- A crop-spraying drone's nose shell overhangs its front frame and is open underneath. This part closes that opening against spray and dirt.
- Datum: midway between the two front fold pins; x right, y rearward, z up.
- Nose rim: at z −31, from (±32, −127.5) to (±149, −100), then back towards (±173, −50), ending at y −60.
- Frame: flat underside at z −30, with M3 threads at (±100, −50).
- Camera housing: 70 mm wide about x 0, running forward from y −80 and reaching down to z −51. It must stay clear.
- Leg sockets: 28 mm square at (±145, 0), standing down from the frame.
- Load: only air, spray and handling. Sun, rain and pesticide all day.
- Must come off from below for service.
- 8,000 a year.

A shallow tray under the nose is enough, since nothing but air and hands loads it. ASA stands sunlight without paint, and the shape moulds with a straight pull.

The rim follows the nose's outline at z −31.3, which leaves a 0.3 mm seam. Behind the nose, from y −59.5 back, the rim rises by 1 mm to z −30.3, which leaves the same 0.3 mm under the frame. A rim at one height would lie 1.3 mm below the frame there, and spray and dirt would get in through that slit along the sides and the rear. At each side the nose ends about 7 mm ahead of the frame's edge, and spray can still get in there. That gap lies above this part's rim, so whether to close it is for the lead engineer to decide. The walls lean in by 24° down to a floor at z −48 and are 2 mm thick, as is the floor. The rear edge stops at y −23.6, 9.6 mm ahead of the leg sockets. A slot 71.4 mm wide at the top, open to the front, lets the camera housing through.

Two M3 screws hold the tray from below. Each sits at the bottom of a 9 mm well, so its head lies 15 mm up inside, out of the way, and clamps 3 mm of plastic straight against the frame. That way the screws pull on a solid seat and not on the thin floor.

CAD program (OpenSCAD, mm):

```openscad
// Chin cover.

$fn = 96;

FORK_HALF = 30;
CHIN_SCREWS = [[-100, -50], [100, -50]];
SHELL_WALL = 2;
SEAM_Z = -31;
CAMERA = [68, 32];
CHIN_Z = -48;
RIM_RISE = 1;  // behind the nose the rim rises toward the frame
RIM_STEP = -59.5;
eps = 0.01;
skin = 0.001;  // thickness of the end sections in a drafted hull

// A closed outline from its half on the +x side.
function both_sides(half) = concat(
    half,
    [for (i = [len(half) - 1 : -1 : 0]) [-half[i][0], half[i][1], half[i][2]]]
);

function xy(p) = [p[0], p[1]];
function unit(v) = v / norm(v);

// The points that round one corner of an anticlockwise convex outline.
function corner(before, here, after) =
    let (
        a = unit(xy(here) - xy(before)),
        b = unit(xy(after) - xy(here)),
        r = here[2],
        centre = xy(here) + [-a[1] - b[1], a[0] + b[0]] * r / (1 + a * b),
        from = atan2(-a[0], a[1]),
        turn = acos(a * b),
        steps = ceil(turn / 360 * $fn)
    )
    r == 0
        ? [xy(here)]
        : [for (i = [0 : steps])
            centre + r * [cos(from + turn * i / steps), sin(from + turn * i / steps)]];

// A face through corners [x, y, radius].
module outline(corners) {
    n = len(corners);
    polygon([
        for (i = [0 : n - 1])
            each corner(corners[(i + n - 1) % n], corners[i], corners[(i + 1) % n])
    ]);
}

// A convex outline extruded down from start to end, narrowing by its draft.
module pad(start, end, draft = 0) {
    hull() {
        translate([0, 0, start - skin])
            linear_extrude(skin)
                children();
        translate([0, 0, end])
            linear_extrude(skin)
                offset(delta = -(start - end) * tan(draft))
                    children();
    }
}

// Round bosses, narrowing upward by their draft.
module posts(places, diameter, start, end, draft = 0) {
    length = end - start;
    for (at = places)
        translate([at[0], at[1], start])
            cylinder(h = length, d1 = diameter, d2 = diameter - 2 * length * tan(draft));
}

CHIN = both_sides([[32, -127, 0], [148, -100, 12], [171, -59, 10], [150, -24, 10]]);

module chin_body(wall) {
    rise = RIM_RISE + (wall > 0 ? eps : 0);  // the cavity opens through the rim
    difference() {
        pad(SEAM_Z - 0.3 + rise, CHIN_Z + wall, 24)
            offset(delta = rise * tan(24) - wall * 1.1)
                outline(CHIN);
        if (wall > 0)
            posts(CHIN_SCREWS, 9 + 2 * wall, CHIN_Z, -FORK_HALF, 2);
    }
}

module chin_cover() {
    difference() {
        union() {
            difference() {
                chin_body(0);
                chin_body(SHELL_WALL);
                // lower under the nose's rim
                pad(-FORK_HALF, SEAM_Z - 0.3, 2)
                    translate([0, RIM_STEP - 35])
                        square([360, 70], center = true);
            }
            posts(CHIN_SCREWS, 10, SEAM_Z - 1, -FORK_HALF, 2);
        }
        posts(CHIN_SCREWS, 9, CHIN_Z - eps, -FORK_HALF - 3, 2);
        posts(CHIN_SCREWS, 3.4, -FORK_HALF - 3 - eps, -FORK_HALF + eps);
        pad(-FORK_HALF, CHIN_Z - 1, 2)
            translate([0, -111])
                offset(r = 3)
                    offset(delta = -3)
                        square([CAMERA[0] + 3.4, 70], center = true);
    }
}

chin_cover();
```
